Inside a lifter's fixed boom tube, a pad at the tail of the sliding boom presses up against the top wall. The wall needs backing from outside. Distances are along the boom from its pivot.

- Tube: 120 mm wide with 8 mm walls, its outer corners rounded to 16 mm.
- Pad: 80 mm long and 58 mm wide, touching on two strips beside a central groove. Its middle travels from -95 to 805 mm.
- Thrust: about 9 kN at the start of travel, 15 kN near 400 mm and 32 kN at the end.
- A lifting eye stands on the wall up to 395 mm. A collar around the tube starts at 1,110 mm.
- Other parts pass 35 mm above the wall.
- One per machine, 150 a year.

The thrust more than doubles over the second half of the travel, so only that stretch is backed. A thicker tube would carry the extra mass along its whole length.

The part is a flat S355 plate, 10 mm thick and 705 mm long, laser-cut and welded on. It starts at 405 mm, just clear of the lifting eye, and runs on to the collar, so the backing has no gap ahead of the pad.

Bending stiffness goes with the cube of thickness. Even if wall and plate bend separately, the plate takes 1,000 / (1,000 + 512), about two thirds of the load's bending.

At 104 mm wide it reaches the side walls, which carry the thrust away. The 8 mm left on each side is no flat ledge for the weld: the wall is flat over 88 mm only, and under the plate's edges the tube's corners have dropped by 16 - √(16² - 8²) = 2.1 mm. The side welds must fill this gap, so their legs are made 2 mm longer than a close fit would need. The rear corners are rounded to 30 mm, so the weld does not end in a sharp corner.

The part in OpenSCAD (millimetres):

```openscad
// Boom doubler.

$fn = 96;

light = 10;
collar_rear = 1110;
doubler_rear = 405;
doubler_wide = 104;
corner_r = 30;

half = doubler_wide / 2;

linear_extrude(light)
    hull() {
        for (side = [-1, 1])
            translate([doubler_rear + corner_r, side * (half - corner_r)])
                circle(corner_r);
        translate([collar_rear - corner_r, -half])
            square([corner_r, doubler_wide]);
    }
```
